Four sealed battery blocks of 48 kg each ride under the deck of a slow rail cart, and something must hold them in place; 50 carts a year. The blocks stand side by side and take up 722 across the cart and 485 along it, 240 high; that is at their lids, the top 25, and below these they take up 718 x 481. Two 16 mm gaps between them, centred 181 either side of the middle, leave room for M8 rods that pull a clamp down on the blocks and are held by nuts above and below the floor. The support is given: two angle bars across the cart, with ledges 45 wide and upright faces 496 apart. The tray is welded to both, and the second bar is set against it, so the fit needs no play. Stops are gentle, about 0.6 m/s², but the blocks mustn't walk or rub.

Each block is 481 long at its foot and the ledges are 406 apart, so the blocks bridge them and the floor hardly bends. Thin sheet is enough: 3 mm S235, cut by laser and folded up on all four sides.

Outside it measures 733 x 496, which fills the space between the bars' upright faces. Inside that leaves 727 x 490, or 4.5 mm round the blocks below their lids: enough to lower them in by their handles. Friction keeps them from walking: a stop pushes a block with 48 x 0.6 = 29 N, and its weight alone holds 94 N at a friction of 0.2, before the clamp adds its share. The sides are 80 high and would catch a slipping block by its lower third.

Two 9 mm holes, 181 from the middle, take the rods. The corners stay open with a 0.3 mm gap, since sealed blocks need no liquid-tight pan and welding them would only add work.

The model, in OpenSCAD:

```openscad
// Battery tray.

$fn = 96;

w = 733;
length = 496;
h = 80;
t = 3;
r = 4;
rod_d = 9;
rod_x = 181;
ear_gap = 0.3;  // at the open corners of folded pans
ear_relief = 1;
eps = 0.01;

function arc(centre, radius, from, to, steps = $fn / 4) =
    [for (i = [0:steps])
        let (angle = from + (to - from) * i / steps)
        centre + radius * [cos(angle), sin(angle)]];

// One side folded up, its bend starting at out from the middle.
module side(out, half, ear, h, t, r) {
    foot = r + t + ear_relief;
    rotate([90, 0, 90])
        linear_extrude(2 * half, center = true)
            polygon(concat(
                [[out - 1, 0]],
                arc([out, r + t], r + t, -90, 0),
                [[out + r + t, h], [out + r, h]],
                arc([out, r + t], r, 0, -90),
                [[out - 1, t]]
            ));
    translate([-(half + ear), out + r, foot])
        cube([2 * (half + ear), t, h - foot]);
}

// A sheet with four sides folded up; the front and back close over the other two.
module pan(w, length, h, t, r) {
    a = w / 2 - r - t;
    b = length / 2 - r - t;
    translate([-a, -b, 0])
        cube([2 * a, 2 * b, t]);
    for (turned = [0, 180])
        rotate([0, 0, turned])
            side(b, a, r + t, h, t, r);
    for (turned = [90, 270])
        rotate([0, 0, turned])
            side(a, b, r - ear_gap, h, t, r);
}

difference() {
    pan(w, length, h, t, r);
    for (x = [-rod_x, rod_x])
        translate([x, 0, -eps])
            cylinder(d = rod_d, h = t + 2 * eps);
}
```
